- Drives the screw that raises and lowers a mower's cutter, a few times a week.
- Datum: the motor shaft's axis, and the lower face of the mating gear.
- Mating gear: acetal, 40 teeth, module 1, 20° pressure angle, teeth from 0 to 7 mm high. Its axis is 30 mm away.
- Motor shaft: 4 mm, with one flat 0.5 mm deep from 0 to 7.
- Above: a fixed stop at 7.8 mm keeps the wheel from climbing off the shaft.
- Torque 0.08 N m at 240 rpm, both ways, and twice that for moments.
- Inside a dry, closed box, with no oiling after assembly.
- 60,000 a year.

With module 1 and 30 mm between the axes, the two gears have 60 teeth together, so this one has 20. That is enough to avoid undercut at 20°.

The tooth force is small: 0.08 N m / 10 mm = 8 N. Over 7 mm of width that is about 4 MPa at the root, and 7 at twice the torque, so plastic will do. I choose PA6 because nylon runs better dry on acetal than acetal on itself. It is injection moulded, with the teeth finished in the tool and thinned by 0.1 mm for backlash.

A solid disc 7 mm thick would shrink unevenly and pull the teeth out of round. A ring-shaped groove from the top leaves a 2.8 mm web, with walls of a little over 2 mm round the bore and under the teeth. The bore is 3.92 mm with a flat, so it presses onto the shaft and can't slip. The stop above catches it if the press fit relaxes.

The model, in CadQuery:

```python
"""Lift pinion."""

import math
import cadquery as cq

PRESS = 0.08
GEAR_MODULE = 1
PINION_TEETH = 20
GEAR_WIDTH = 7


def turned(profile):
    """A section of (radius, height) revolved about z."""
    return cq.Workplane("XZ").polyline(profile).close().revolve(360, (0, 0, 0), (0, 1, 0))


def flatted(d, flat, z0, z1):
    """A shaft or bore with one flat, which faces +x."""
    x = d / 2 - flat
    y = math.sqrt((d / 2) ** 2 - x**2)
    return (
        cq.Workplane("XY", origin=(0, 0, z0))
        .moveTo(x, y)
        .threePointArc((-d / 2, 0), (x, -y))
        .close()
        .extrude(z1 - z0)
    )


def spur_gear(teeth, turn, width):
    """Involute teeth of 20 degrees, thinned by 0.1 for backlash."""
    pitch = GEAR_MODULE * teeth / 2
    base, root, tip = pitch * math.cos(math.radians(20)), pitch - 1.25 * GEAR_MODULE, pitch + GEAR_MODULE
    involute = lambda r: math.tan(a := math.acos(base / max(r, base))) - a
    half = lambda r: (math.pi * GEAR_MODULE / 2 - 0.1) / (2 * pitch) + involute(pitch) - involute(r)
    at = lambda r, a: (r * math.cos(a), r * math.sin(a))
    radii = [root + (tip - root) * k / 4 for k in range(5)]
    face = cq.Workplane("XY")
    for k in range(teeth):
        a = math.radians(turn + 360 * k / teeth)
        rising = [at(r, a - half(r)) for r in radii]
        falling = [at(r, a + half(r)) for r in reversed(radii)]
        face = face.lineTo(*rising[0]) if k else face.moveTo(*rising[0])
        face = (
            face.spline(rising[1:], includeCurrent=True)
            .lineTo(*falling[0])
            .spline(falling[1:], includeCurrent=True)
        )
    return face.close().extrude(width)


pinion = (
    spur_gear(PINION_TEETH, -90 + 180 / PINION_TEETH, GEAR_WIDTH)
    .cut(turned([(4.3, 2.8), (6.4, 2.8), (6.6, GEAR_WIDTH), (4.1, GEAR_WIDTH)]))
    .cut(flatted(4 - PRESS, 0.5, 0, GEAR_WIDTH))
)

result = pinion
```
